- Spacer that carries a track frame on the side of a carrier's hull. Six hold each frame.
- It fills the 52 mm between the hull's outer face and the frame's 6 mm steel plate, and stays on the plate for good.
- From the hull side comes an M12 screw on its axis, reaching 18.5 mm past the hull's face.
- The bosses stand in three pairs, one above the other, 53 mm apart.
- Worst case: the whole machine, 7.3 kN, stands on one track whose centre lies 131 mm outside the hull's face. Each boss then sees 6 kN along its axis and 1.2 kN across it.
- Wet and dirty. 120 a year.

A round bar of S235, 30 mm across and 52 mm long, does this job. It welds to the steel plate with a fillet all round, and a lathe faces, chamfers and taps it.

The side load bends it most: 1,200 × 52 / (π × 30³ / 32) = 24 N/mm² at the plate. Round the M12 thread 594 mm² of steel remain, so the axial 6 kN adds only 10 N/mm². The diameter is generous for strength, but it leaves 9 mm of wall round the thread and a broad face against the hull.

The thread is 24 mm deep, 5.5 mm more than the screw reaches, and the core hole runs on below it. The hole is blind, so no water comes through from the track side. Both rims are broken 0.5 mm.

The model, in build123d:

```python
"""Frame boss."""

from build123d import *

HERE = Location()
PITCH = {3: 0.5, 4: 0.7, 5: 0.8, 6: 1, 8: 1.25, 10: 1.5, 12: 1.75, 16: 2, 20: 2.5}
CORE = {3: 2.5, 4: 3.3, 5: 4.2, 6: 5, 8: 6.8, 10: 8.5, 12: 10.2, 16: 14, 20: 17.5}
POINT = 0.18  # height of a 140 degree drill point, in diameters


def turn(profile, places=(HERE,), mode=Mode.ADD):
    """Revolves a profile of (radius, z) at each place."""
    with BuildSketch(Plane.XZ) as half:
        Polygon(*[p for p, q in zip(profile, [*profile[1:], profile[0]]) if p != q], align=None)
    solid = revolve(half.sketch, Axis.Z, mode=Mode.PRIVATE)
    with Locations(*places):
        add(solid, mode=mode)


def ring(bore, outside, z0, z1, edge=0):
    """Profile of a plain ring, with its outer edges broken."""
    return [(bore / 2, z0), (outside / 2 - edge, z0), (outside / 2, z0 + edge), (outside / 2, z1 - edge), (outside / 2 - edge, z1), (bore / 2, z1)]


def tap(places, m, depth, above=0):
    """Blind tapped holes: the core hole runs three pitches past the thread."""
    floor, r = depth + 3 * PITCH[m], CORE[m] / 2
    turn([(0, -floor - 2 * r * POINT), (r, -floor), (r, -depth), (m / 2, -depth), (m / 2, above), (0, above)], places, Mode.SUBTRACT)


HULL_LOW = 174
TRACK_X = 305
FRAME_GAP, PLATE_T = 146, 6
FRAME_IN = TRACK_X - FRAME_GAP / 2 - PLATE_T
BOSS_D, BOSS_THREAD_DEEP = 30, 24
FRAME_BOSS = ring(0, BOSS_D, HULL_LOW - FRAME_IN, 0, 0.5)

with BuildPart() as part:
    turn(FRAME_BOSS)
    tap([HERE], 12, BOSS_THREAD_DEEP)

result = part.part
```
